A 5 kg battery stands on foam pads between two floor rails in a delivery robot. This part holds it down, and squeezes the pads, over bumps of up to 3 g.

Datum: the rails' top faces, and the battery's centre.
- Battery: 220 mm across the robot and 85 along it, with its edges rounded to a 5 mm radius; its top is at +125.3 when the pads are squeezed as intended.
- Two carrying handles on top leave 50 mm free between them, along the robot.
- Rails: slots for M6 nuts at 130 mm to each side, running along the robot.
- Side walls stand at 145 mm to each side.
- The battery is lifted straight up for service, so the part must come off from above.
- 20 a year, no tooling.

One strip with four bends does the job. I cut it from 2 mm aluminium 5052-H32, which takes the 2 mm inside bends cold, and fold it without a special tool.

The hoop is 221 mm wide inside, so the battery has 0.5 mm at each side. The underside of its top lies 125.3 above the feet. The feet therefore stop on the rails just when the pads are squeezed as asked, whatever the screws' torque. At 36 mm wide, it leaves 7 mm to each handle.

Each foot has a 6.6 mm hole at 130 mm and ends at 143, short of the wall. Both screws are reached from above.

At 3 g the battery lifts with 147 N, half on each foot. Over 18.5 mm to the screw that bends the sheet, 29.4 mm wide beside the hole, to 69 MPa. A 1 mm sheet would reach about 280 and yield.

CAD program (CadQuery, mm):

```python
"""Battery strap. Its feet lie on z = 0."""

import cadquery as cq

SHELL_BOTTOM = 62
PROFILE = 30
FLOOR_T = 4
STRAP_T = 2
FLOOR_TOP = SHELL_BOTTOM + FLOOR_T
FRAME_HALF = 145
RAIL_Y = FRAME_HALF - PROFILE / 2
BATTERY = (85, 220, 150)
STRAP_W = 36
BEND_R = 2
PAD_ROOM = 3.3
BATTERY_Z = FLOOR_TOP + STRAP_T + PAD_ROOM
STRAP_H = BATTERY_Z + BATTERY[2] - FLOOR_TOP - PROFILE
CLEAR = {3: 3.4, 4: 4.5, 5: 5.5, 6: 6.6, 8: 9}

END_Y = FRAME_HALF - 2
INNER_Y = (BATTERY[1] + 1) / 2
OUTER_Y = INNER_Y + STRAP_T
TOP = STRAP_H + STRAP_T


def bends(*heights):
    """Picks the bend edges at the given heights, without the ends of the feet."""
    return lambda e: (
        abs(e.Center().y) < OUTER_Y + 1
        and any(abs(e.Center().z - z) < 0.01 for z in heights)
    )


under = [(END_Y, 0), (INNER_Y, 0), (INNER_Y, STRAP_H)]
over = [(OUTER_Y, TOP), (OUTER_Y, STRAP_T), (END_Y, STRAP_T)]
outline = (
    under
    + [(-y, z) for y, z in under[::-1]]
    + [(-y, z) for y, z in over[::-1]]
    + over
)

strap = (
    cq.Workplane("YZ")
    .polyline(outline)
    .close()
    .extrude(STRAP_W / 2, both=True)
)
# inside and outside of the bends
strap = strap.edges("|X").filter(bends(STRAP_T, STRAP_H)).fillet(BEND_R)
strap = strap.edges("|X").filter(bends(0, TOP)).fillet(BEND_R + STRAP_T)

holes = (
    cq.Workplane("XY")
    .pushPoints([(0, RAIL_Y), (0, -RAIL_Y)])
    .circle(CLEAR[6] / 2)
    .extrude(STRAP_T)
)

result = strap.cut(holes)
```
